Floor of a welding robot's carriage, 150 a year. It lies on a 20 mm steel plate with large openings, and takes people and a 250 kg wire drum.

x runs along the track, y across, from the arm's axis:
- The plate covers x −330 to 1,816, y ±420; room ends at −400, 1,900 and ±500. Skirts are welded round the edge.
- The arm's post is already in place, with a seat 470 square on top.
- Cables rise at x 236 to 292, y −90 to 80.
- The gearbox is in place too, about (430, 194), with a flange 180 square on top. Its clamp screws, at (430 ± 122, 194 ± 45), need a key from above, and its two jack screws, with their heads at (430 ± 76, 101), a spanner.
- Screws into or through the plate: M8 at x −312, 500, 1,780, y ±385; cabinet, M8, 492 × 210 about (866, −125); cooler, M8, 570 × 270 about (990, 262); post, M10, 100 square about (1,400, 310); pump, M6, (25, 345) and (195, 345); chain, M6, (320, ±25); earth, M6, (420, −165).
- An earth terminal sits on the plate at (330, −140).

The thick plate below carries the machines and the drum, so this sheet only has to bridge its openings and look clean. It is 3 mm DC01, laser-cut flat in one piece of 2,180 × 904, and powder-coated after the skirts are welded on. A smooth coat is slippery underfoot, above all with oil or cooling water on it, so the floor left free between the machines gets oil-proof anti-slip tape with mineral grit, in strips 100 mm wide and at most 20 mm apart. It is stuck on last, so that none lies under a machine's feet, and is cut clear of the screws and earth terminals. Between pump and cooler, from x = 210 to 690 and beyond y = 290, the arm's welding hoses slide on the floor, and grit would chafe them. That strip stays smooth and is marked "no step"; the gearbox can be reached across it from beside the track.

It has to be lowered over the finished post, so that window follows the seat and not the post: 476 square, 3 mm free all round. The cable opening runs on from it to x = 292. A third window, 284 × 192 about the gearbox, passes over its flange with 6 mm free on the two closer sides, and leaves its clamp and jack screws open from above.

Every unit's screws pass through clearance holes into threads in the plate, but for the chain's two, which go on through the plate into the chain's end bracket. They clamp the deck too, so six M8 screws of its own are enough. A 60 mm hole round the earth terminal lets its lug sit on the plate's bare metal. The deck's own earth lug, which reaches 22 mm from its screw, is screwed down at (420, −165), where a spot 50 mm across on the top is masked against the powder, or the deck would not be earthed there. This masked spot and the anti-slip tape have no shape in the model; comments there name them.

The model, in build123d:

```python
"""Deck."""

import math
from itertools import groupby
from typing import NamedTuple
from build123d import *

STOCK = 3  # on the machined faces of castings
LEAD = 0.6  # chamfer at a seat's mouth
X, Y, Z = Vector(1, 0, 0), Vector(0, 1, 0), Vector(0, 0, 1)
CUT, BOTH = Mode.SUBTRACT, (-1, 1)
PITCH = {3: 0.5, 4: 0.7, 5: 0.8, 6: 1, 8: 1.25, 10: 1.5, 12: 1.75, 16: 2}
CLEAR = {3: 3.4, 4: 4.5, 5: 5.5, 6: 6.6, 8: 9, 10: 11, 12: 13.5, 16: 17.5}
SINK = {3: 6, 4: 8, 5: 10, 6: 11, 8: 15, 10: 18, 12: 20, 16: 26}


def aim(at, z, x=None):
    """A place at a point, with its Z along z."""
    z = Vector(z)
    return Location(Plane(at, x_dir=x or (X if abs(z.X) < 0.9 else Y), z_dir=z))


def point(place, *p):
    return (place * Pos(*p)).position


def way(place, v=Z):
    return point(place, *v) - place.position


def polar(r, angle):
    return r * math.cos(math.radians(angle)), r * math.sin(math.radians(angle))


def ring(pcd, count, start=0):
    return [polar(pcd / 2, start + 360 * k / count) for k in range(count)]


def grid(dx, dy, x=0, y=0):
    return [(x + i * dx / 2, y + j * dy / 2) for i in BOTH for j in BOTH]


class Bore(NamedTuple):
    """A hole from its mouth into the metal. kind: drill, tap, sink (flat bottom), ream, seat (milled to a fit), pocket or face (milled), back (milled from behind, through the cored hole); cored: the size of the hole that is there before."""
    at: Vector
    way: Vector
    d: float
    depth: float
    kind: str = "drill"
    through: bool = True
    cored: float = 0


class Flat(NamedTuple):
    """A milled face about its middle: long along 'along', wide across, with the stock above it taken away."""
    at: Vector
    up: Vector
    along: Vector
    long: float
    wide: float
    stock: float = 2 * STOCK + 2


class Window(NamedTuple):
    """A milled pocket with round corners, from the middle of its mouth into the metal."""
    at: Vector
    way: Vector
    along: Vector
    long: float
    wide: float
    depth: float
    r: float


def within(place, *groups):
    """Holes, given in the station's frame, in the frame of the piece at that place."""
    back = place.inverse()
    return [h._replace(at=point(back, *h.at), way=way(back, h.way)) for group in groups for h in group]


class Screws:
    """Like screws: heads bear at the spots on each place's XY plane, shanks point along its -Z, and pass through grip before their thread."""

    def __init__(self, d, length, grip, spots, *places, head="ISO4762"):
        self.d, self.length, self.grip, self.head, self.spots = d, length, grip, head, spots
        self.places = [place * Pos(*spot) for place in places for spot in spots]

    def some(self, first=0, sets=None):
        return self.places[first * len(self.spots):None if sets is None else (first + sets) * len(self.spots)]

    def clear(self, sink=0, sets=None, first=0, depth=None):
        holes = [Bore(p.position, -way(p), CLEAR[self.d], depth or self.grip) for p in self.some(first, sets)]
        return holes + [Bore(point(p, 0, 0, sink), -way(p), SINK[self.d], sink, "sink", False) for p in self.some(first, sets) if sink]

    def tapped(self, through=0, sets=None, first=0):
        depth = through or math.ceil(self.length - self.grip + 2 * PITCH[self.d])
        return [Bore(point(p, 0, 0, -self.grip), -way(p), self.d, depth, "tap", bool(through)) for p in self.some(first, sets)]


def machine(*groups):
    """Cuts milled faces and holes from the piece that is being built. A seat has a lead-in; a blind thread has its core hole drilled three pitches deeper."""
    features = [h for group in groups for h in group]
    for _, alike in groupby(features, lambda h: h if not isinstance(h, Bore) or h.kind in ("seat", "pocket") else (h.kind, h.d, tuple(h.way))):
        tools = []
        for h in alike:
            if isinstance(h, Flat):
                tools.append(aim(h.at, h.up, h.along) * Solid.make_box(h.long, h.wide, h.stock, Plane((-h.long / 2, -h.wide / 2, 0))))
                continue
            if isinstance(h, Window):
                tools.append(aim(h.at, h.way, h.along) * Solid.extrude(outline(oblong(-h.long / 2, h.long / 2, -h.wide / 2, h.wide / 2, h.r)), Z * h.depth))
                continue
            r, steps = h.d / 2, []
            if h.kind == "tap" and not h.through:
                steps = [(r - PITCH[h.d] / 2, h.depth), (r - PITCH[h.d] / 2, h.depth + 3 * PITCH[h.d])]
            mouth = [(r + LEAD, 0), (r, LEAD)] if h.kind == "seat" else [(r, 0)]
            tools.append(aim(h.at, h.way) * spun([(0, 0), *mouth, (r, h.depth), *steps, (0, steps[-1][1] if steps else h.depth)]))
        add(tools, mode=CUT)


def outline(points, plane=Plane.XY):
    """A face through corners (u, v) or (u, v, radius)."""
    corners, edges = [], []
    for before, here, after in zip(points[-1:] + points[:-1], points, points[1:] + points[:1]):
        p = Vector(*here[:2])
        if len(here) < 3 or not here[2]:
            corners.append((p, None, p))
            continue
        a, b = (Vector(*before[:2]) - p).normalized(), (Vector(*after[:2]) - p).normalized()
        half = math.acos(a.dot(b)) / 2
        reach = here[2] / math.tan(half)
        corners.append((p + a * reach, p + (a + b).normalized() * (here[2] / math.sin(half) - here[2]), p + b * reach))
    for (start, middle, end), following in zip(corners, corners[1:] + corners[:1]):
        if middle is not None:
            edges.append(Edge.make_three_point_arc(start, middle, end))
        if (following[0] - end).length > 1e-6:
            edges.append(Edge.make_line(end, following[0]))
    return plane * Face(Wire(edges))


def oblong(u0, u1, v0, v1, r=0):
    return [(u0, v0, r), (u1, v0, r), (u1, v1, r), (u0, v1, r)]


def spun(profile):
    """A solid of revolution about Z from corners (radius, z) or (radius, z, fillet)."""
    return Solid.revolve(outline(profile, Plane.XZ), 360, Axis.Z)


def prism(points, plane, start, end, mode=Mode.ADD):
    face = points if isinstance(points, Face) else outline(points)
    extrude(plane.offset(start) * face, end - start, dir=plane.z_dir, mode=mode)


class Servo(NamedTuple):
    name: str
    square: float
    length: float
    pilot: float
    pcd: float
    screw: int
    ear: float
    shaft: float
    reach: float
    key: float
    kg: float

    @property
    def brake_z(self):
        return -round(0.62 * self.length)

    @property
    def cap_z(self):
        return -round(0.82 * self.length)

    @property
    def key_top(self):
        return self.shaft / 2 + 0.4 * self.key

    def plug(self, power):
        """The mouth of the power or encoder socket."""
        if power:
            return (0.64 if self.square > 60 else 0.52) * self.square, 0, (self.brake_z + self.cap_z) / 2
        return 0.46 * self.square, 0, (self.cap_z - self.length) / 2

    @property
    def end_thread(self):
        """The larger shafts have an M6 centre hole."""
        return [Bore(Z * self.reach, -Z, 6, 16, "tap", False)] * (self.shaft > 14)

    def screws(self, place, length):
        return Screws(self.screw, length, self.ear, ring(self.pcd, 4, 45), place * aim((0, 0, -self.ear), -Z))


class Pinion(NamedTuple):
    """A pinion with its hub from z = 0 to its teeth; the key and a set screw lie toward +X."""
    module: float
    teeth: int
    hub: float
    hub_l: float
    wide: float
    shaft: Servo
    screw: int

    @property
    def out(self):
        tip, r = self.module * (self.teeth + 2) / 2, self.hub / 2
        return [(r - 0.5, 0), (r, 0.5), (r, self.hub_l), (tip, self.hub_l), (tip, self.hub_l + self.wide)]

    @property
    def inside(self):
        r, end = self.shaft.shaft / 2, self.hub_l + self.wide
        return [(r + 0.5, 0), (r, 0.5), (r, end)]

    @property
    def holes(self):
        return [Bore(Vector(self.hub / 2, 0, self.hub_l / 2), -X, self.screw, self.hub / 2 - self.shaft.key_top, "tap")]

    @property
    def set_screw(self):
        return aim((self.shaft.key_top + self.screw, 0, self.hub_l / 2), X)


SLEEPER_Z = 20
SLEEPER_T = 12
BED_Z = SLEEPER_Z + SLEEPER_T
BEAM_H = 200
BEAM_TOP = BED_Z + BEAM_H
RACK_PITCH = 10
RACK_SIZE = 30
RACK_TIP = 223
RACK_MODULE = RACK_PITCH / math.pi
STRIP_T = 15
RAIL_Z = BEAM_TOP + STRIP_T
BLOCK_H = 48
TROUGH_T = 2
CHAIN_MOVING = 300
CHAIN_R = 100
CHAIN_H = 50
CHAIN_Z = BED_Z + TROUGH_T
CHAIN_TOP = CHAIN_Z + 2 * CHAIN_R + CHAIN_H
RISER_T = 25
CARRIAGE_T = 20
RISER_Z = RAIL_Z + BLOCK_H
CARRIAGE_Z = RISER_Z + RISER_T
DECK_Z = CARRIAGE_Z + CARRIAGE_T
DECK_SHEET = 3
DECK_X = (-350, 1836)
DECK_HALF = 455
FLOOR_Z = DECK_Z + DECK_SHEET
DECK_AT = Pos(0, 0, DECK_Z)
CHAIN_HEAD_SCREWS = Screws(6, 65, FLOOR_Z - CHAIN_TOP, [(0, -25), (0, 25)], Pos(CHAIN_MOVING + 20, 0, FLOOR_Z))
GEARBOX = Servo("planetary gearbox 115, 10 to 1, 230 N m, for a 180 flange", 120, 150, 110, 130, 8, 14, 32, 71, 10, 9)
TRACK_SPUR = Pinion(RACK_MODULE, 20, 52, 20, RACK_SIZE, GEARBOX, 8)  # the ground pinion that is sold with the racks
DRIVE = Vector(430, RACK_TIP + RACK_MODULE - RACK_MODULE * TRACK_SPUR.teeth / 2, CARRIAGE_Z)
DRIVE_WINDOW = 192
PAD = 470
POST_AT = Pos(1400, 310, FLOOR_Z)
POST_FOOT_T = 10
POST_SCREWS = Screws(10, 30, POST_FOOT_T + DECK_SHEET, grid(100, 100), POST_AT * Pos(0, 0, POST_FOOT_T))
DECK_SCREWS = Screws(8, 16, DECK_SHEET, [(x, s * 385) for x in (-312, 500, 1780) for s in BOTH], Pos(0, 0, FLOOR_Z), head="ISO7380")
CABINET_AT = Pos(866, -378, FLOOR_Z)
CASE_T = 2
CABINET_SCREWS = Screws(8, 20, CASE_T + DECK_SHEET, grid(492, 210, 0, 253), CABINET_AT * Pos(0, 0, CASE_T))
WELDER_AT = Pos(990, 262, FLOOR_Z)
WELDER_L = 540
COOLER_SCREWS = Screws(8, 20, 3 + DECK_SHEET, grid(WELDER_L + 30, 270), WELDER_AT * Pos(0, 0, 3))
PUMP_AT = Pos(110, 345, FLOOR_Z)
PUMP_SCREWS = Screws(6, 20, 3 + DECK_SHEET, [(-85, 0), (85, 0)], PUMP_AT * Pos(0, 0, 3))
DECK_LUG_AT, CARRIAGE_LUG_AT, LUG_HOLE = Pos(420, -165, FLOOR_Z + 1), Pos(330, -140, DECK_Z + 1), 60
DECK_EARTH_SCREWS = Screws(6, 16, 1 + DECK_SHEET, [(0, 0)], DECK_LUG_AT)  # a spot 50 across on the deck's top is masked here against the powder
THROUGH_DECK = (POST_SCREWS, DECK_SCREWS, CABINET_SCREWS, COOLER_SCREWS, PUMP_SCREWS, DECK_EARTH_SCREWS)


def through(place, d, t):
    return [Bore(place.position, -way(place), d, t)]


# Anti-slip tape is stuck on the coat once the machines stand, but not where the welding hoses slide: x 210 to 690, y above 290
with BuildPart() as deck:
    prism(oblong(DECK_X[0] + DECK_SHEET, DECK_X[1] - DECK_SHEET, DECK_SHEET - DECK_HALF, DECK_HALF - DECK_SHEET), Plane.XY, 0, DECK_SHEET)
    for window in (oblong(-PAD / 2 - 3, PAD / 2 + 3, -PAD / 2 - 3, PAD / 2 + 3, 10), oblong(PAD / 2 - 10, 292, -90, 80, 14),
                   oblong(DRIVE.X - 142, DRIVE.X + 142, DRIVE.Y - DRIVE_WINDOW / 2, DRIVE.Y + DRIVE_WINDOW / 2, 12)):
        prism(window, Plane.XY, 0, DECK_SHEET, CUT)
    machine([Bore(Vector(p.position.X, p.position.Y, DECK_SHEET), -Z, CLEAR[s.d], DECK_SHEET) for s in (*THROUGH_DECK, CHAIN_HEAD_SCREWS) for p in s.places],
            within(DECK_AT, [Bore(point(CARRIAGE_LUG_AT, 0, 0, -1), Z, LUG_HOLE, DECK_SHEET)]))

result = deck.part
```
